Job: a floating deck for an action camera of up to 160 g at the nose of a small quadcopter. A forward camera hangs beneath it.

Measure y forward from the craft's middle and x from its centre line.

- Rubber dampers at (±22, 53) and (±22, 86) have necks 7.2 mm across, with a groove for a sheet 2 mm thick.
- The action camera's base takes M2 screws at (±15, 58.7) and (±15, 78.2).
- The forward camera's cradle bolts up from below with M2 screws at (±12.5, 68.5). A tongue of 14.6 × 3.1 mm at (0, 63), its corners rounded to 1.1 mm, locates it.
- That camera is 20 mm wide and swings up through the deck ahead of y 72.

Knurled M2 press nuts are to hand: flange 4.9 × 0.9 mm, shank 3.2 × 1 mm, with a knurl 3.5 mm across that bites into a 3.2 mm hole. The action camera's base must lie flat on top. The shop routes sheet, but not carbon fibre. 6,000 a year.

The dampers' grooves settle the thickness at 2 mm, so this is a routed sheet. Phenolic laminate is within the shop's reach. It is less stiff than carbon fibre, so the ride with a 160 g camera must be tested.

The plan is a fork, open at the nose. Its inner edges stand 10.6 mm from the centre line, which leaves the swinging camera 0.6 mm a side. The outline runs round each damper at a radius of 5.4 mm, so 1.8 mm of sheet surrounds each 7.2 mm hole.

Four nuts for the action camera press in from below, where its screws pull them against the sheet. The cradle's two nuts go in from above. Their seats are counterbored 5 mm wide and 0.9 mm deep, so the flanges lie flush under the camera's base. A slot of 15 × 3.5 mm takes the tongue, and two vents save weight.

The model, in CadQuery:

```python
"""Camera carrier."""

import math
import cadquery as cq

SIDES = (1, -1)
CARRIER_T = 2
EDGE_BREAK = 0.4
M2_CLEAR = 2.2
DAMPER_X, DAMPER_YS = 22, (53, 86)
CARRIER = [(0, 56.4, 8), (30.1, 43.7, 5.4), (23.2, 69.5, 30), (33.4, 107.6, 5.4), (10.6, 81, 3), (10.6, 71.3, 2)]
CARRIER_VENT = [(16.3, 75.2, 1), (16.6, 62.2, 3), (21.2, 59.2, 1), (20, 65, 6), (19.9, 73, 2)]
CARRIER_SLOT, CARRIER_SLOT_Y = (15, 3.5), 63
CRADLE_SCREW = (12.5, 68.5)
CARRIER_NUTS = [(15, 58.7), (15, 78.2)]  # take the action camera's base
NUT_HIGH = 1.9
NUT_SHANK = 3.2
NUT_SUNK = 1
NUT_SEAT = 1.2
NUT_FLANGE_T = NUT_HIGH - NUT_SUNK
NUT_SINK_D = 5
DAMPER_NECK = 7.2


def both_sides(*places):
    return [(side * x, y) for x, y in places for side in SIDES]


def mirrored(half):
    """The corners of a whole outline from those of its right half."""
    return half + [(-x, y, r) for x, y, r in reversed(half) if x]


def outline(corners):
    """A closed wire through corners (x, y, radius)."""
    points, arcs = [cq.Vector(x, y, 0) for x, y, _ in corners], []
    for k, (point, corner) in enumerate(zip(points, corners)):
        back = (points[k - 1] - point).normalized()
        on = (points[(k + 1) % len(points)] - point).normalized()
        half = math.acos(back.dot(on)) / 2
        reach = corner[2] / math.tan(half)
        middle = point + (back + on).normalized() * (corner[2] * (1 / math.sin(half) - 1))
        arcs.append((point + back * reach, middle, point + on * reach))
    wire = cq.Workplane("XY").moveTo(arcs[-1][2].x, arcs[-1][2].y)
    for start, middle, end in arcs:
        wire = wire.lineTo(start.x, start.y).threePointArc((middle.x, middle.y), (end.x, end.y))
    return wire.close()


DAMPERS = both_sides(*[(DAMPER_X, y) for y in DAMPER_YS])

vent = outline(CARRIER_VENT).extrude(CARRIER_T)
slot = (
    cq.Workplane("XY")
    .center(0, CARRIER_SLOT_Y)
    .rect(*CARRIER_SLOT)
    .extrude(CARRIER_T)
    .edges("|Z")
    .fillet(1.2)
)
necks = cq.Workplane("XY").pushPoints(DAMPERS).circle(DAMPER_NECK / 2).extrude(CARRIER_T)
# seats of the press nuts
seats = cq.Workplane("XY").pushPoints(both_sides(*CARRIER_NUTS)).circle(NUT_SHANK / 2).extrude(NUT_SEAT)

plate = (
    outline(mirrored(CARRIER))
    .extrude(CARRIER_T)
    .faces(">Z")
    .edges()
    .chamfer(EDGE_BREAK)
    .cut(vent)
    .cut(vent.mirror("YZ"))
    .cut(slot)
    .cut(necks)
    .cut(seats)
)
plate = (
    plate.copyWorkplane(cq.Workplane("XY", origin=(0, 0, CARRIER_T)))
    .pushPoints(both_sides(*CARRIER_NUTS))
    .hole(M2_CLEAR)
)
plate = (
    plate.copyWorkplane(cq.Workplane("XY", origin=(0, 0, CARRIER_T)))
    .pushPoints(both_sides(CRADLE_SCREW))
    .cboreHole(NUT_SHANK, NUT_SINK_D, NUT_FLANGE_T)
)

result = plate
```
